This part carries a ring magnet on the tail of a servo motor's shaft, where fixed Hall switches read the rotor's position.

Distances count backward from the rear face of the resolver's rotor, against which the part is clamped:
- Shaft: 12.68 mm up to 8.5 mm, then a relief and an M10 thread. A 3 mm key stands up to 7.55 mm from the axis and clocks the part.
- Nut: 18 mm across, clamps from behind.
- Resolver's stator: ends at 1 mm, 49 mm outside and 33 mm in bore. Keep the magnet well away from it.
- Ring magnet: 40 x 30 x 3 mm, glued on, and only then magnetised with six poles, in a jig that locates on the part's keyway. Its rear face must lie at 12.5 mm, 3 mm from the switches' board.

Speed 6000 rpm. Required: 3,000 a year.

The magnet has to be centred, clocked and kept off the resolver. The part is a hub with a disc at its far end.

The 20 mm hub is 7.5 mm long, which puts the disc 6.5 mm behind the resolver's stator. The disc is 40 mm across and 2 mm thick, so the magnet's back lies at 9.5 mm and its face at 12.5 mm. A step of 29.9 mm, 1 mm high, centres the magnet's bore while the glue sets.

The whole is 10.5 mm long, 2 mm past the end of the shaft's seat, so the nut clamps the part and not the shoulder.

I use free-cutting steel: it turns cleanly and closes the magnetic circuit behind the ring. The keyway is broached right through, 3 mm wide, to 7.75 mm from the axis. That leaves 0.2 mm over the key, so its flanks do the clocking.

The model, in build123d:

```python
"""Sensor disc."""

from build123d import *

SENSOR_SEAT_D = 12.7
SENSOR_KEY_W = 3
SENSOR_KEYWAY_TO = 7.75
DISC_D = 40
DISC_HUB_D = 20
DISC_HUB_L = 7.5
DISC_T = 2
DISC_STEP = 1
SENSOR_MAGNET_BORE = 30


def section(points, rounds=(), radius=1.0):
    """Half a section through a round piece, from (diameter, z) corners; those numbered in rounds are filleted."""
    corners = [(d / 2, z) for d, z in points]
    with BuildSketch() as sketch:
        Polygon(*corners, align=None)
        if rounds:
            fillet([sketch.vertices().sort_by_distance((*corners[k], 0))[0] for k in rounds], radius)
    return Plane.XZ * sketch.sketch


def sensor_keyway():
    """Along x; JS9, a push fit on the key."""
    with BuildSketch() as keyway:
        Rectangle(SENSOR_KEYWAY_TO, SENSOR_KEY_W, align=(Align.MIN, Align.CENTER))
    return keyway.sketch


DISC_L = DISC_HUB_L + DISC_T + DISC_STEP
DISC_OUTSIDE = [(DISC_HUB_D, 0), (DISC_HUB_D, DISC_HUB_L), (DISC_D, DISC_HUB_L), (DISC_D, DISC_HUB_L + DISC_T), (SENSOR_MAGNET_BORE - 0.1, DISC_HUB_L + DISC_T),
                (SENSOR_MAGNET_BORE - 0.1, DISC_L - 0.3), (SENSOR_MAGNET_BORE - 0.7, DISC_L)]
DISC_INSIDE = [(SENSOR_SEAT_D + 0.6, DISC_L), (SENSOR_SEAT_D, DISC_L - 0.3), (SENSOR_SEAT_D, 0.3), (SENSOR_SEAT_D + 0.6, 0)]

with BuildPart() as disc:
    revolve(section(DISC_OUTSIDE + DISC_INSIDE), Axis.Z)
    extrude(sensor_keyway(), amount=DISC_L, mode=Mode.SUBTRACT)

result = disc.part
```
